- Job: ties the two side panels of a grill body together at the bottom rear, stops the drip tray and holds a 12 V socket.
- Datum: x from the middle, y from the rim's front, z from the underside.
- Side panels: inner faces at x = ±381.3. Their rear flanges have 4.5 mm holes at x = ±370, z = 12 and 28, and front faces at y = 535.8. Their bottom flanges end at z = 1.2. Screws come from behind only.
- Drip tray: 758 mm wide, its back wall from z = 6 to 22. It must stop with that wall at y = 505. Full, it weighs about 9 kg and is pushed home by hand.
- Socket: 12 mm body at x = -330, z = 20, seated at y = 535.8 and reaching 20 mm forward, with a nut 15 mm across flats and wires in front.
- Rain and grease.
- One per grill, 2,000 a year.

Three jobs at three heights suit one trough: a front lip, a floor and a back web, bent from 1.2 mm stainless 304. Laser and press brake make it without special tools.

The lip's front face stands at y = 505 and rises to z = 20, so it overlaps the tray's back wall by 14 mm along its whole width. The floor rests on the side panels' bottom flanges.

The back web reaches z = 36 and lies against the panels' rear flanges. It has four 5.4 mm holes for clinch nuts, as the M4 screws are driven from behind with nobody holding a nut. A 12.2 mm hole takes the socket. The socket ends 9.6 mm short of the lip, which leaves room for the wires.

At 758 mm long, the rail has 2.3 mm free at each end, so it drops between the side panels.

CAD program (OpenSCAD, mm):

```openscad
// Rear rail.

$fn = 96;

T = 1.2;
NUT_HOLE = 5.4;
SIDES = [1, -1];
BODY_BACK = 537;
RAIL_SCREWS = [for (s = SIDES, z = [12, 28]) [s * 370, z]];
TRAY_W = 758;
TRAY_BACK = 505;
JACK = [-330, 20];  // the 12 V socket in the rear rail
JACK_D = 12;

y = BODY_BACK - T;
eps = 0.01;

// Points of a quarter bend about c, from angle a to angle b
function bend(c, r, a, b) =
    let (n = $fn / 4)
    [for (i = [0 : n]) let (t = a + (b - a) * i / n) c + r * [cos(t), sin(t)]];

// A bent sheet: inner bend radius T, outer 2 * T
module rail() {
    front = [TRAY_BACK + 2 * T, 3 * T];
    back = [y - 2 * T, 3 * T];

    translate([-TRAY_W / 2, 0, 0])
        rotate([90, 0, 90])
            linear_extrude(TRAY_W)
                polygon(concat(
                    [[TRAY_BACK, 20]],
                    bend(front, 2 * T, 180, 270),
                    bend(back, 2 * T, 270, 360),
                    [[y, 36], [y - T, 36]],
                    bend(back, T, 360, 270),
                    bend(front, T, 270, 180),
                    [[TRAY_BACK + T, 20]]
                ));
}

module wall_hole(p, d) {
    translate([p[0], y + eps, p[1]])
        rotate([90, 0, 0])
            cylinder(d = d, h = 3 + eps);
}

difference() {
    rail();

    // Holes through the back wall
    wall_hole(JACK, JACK_D + 0.2);
    for (p = RAIL_SCREWS)
        wall_hole(p, NUT_HOLE);
}
```
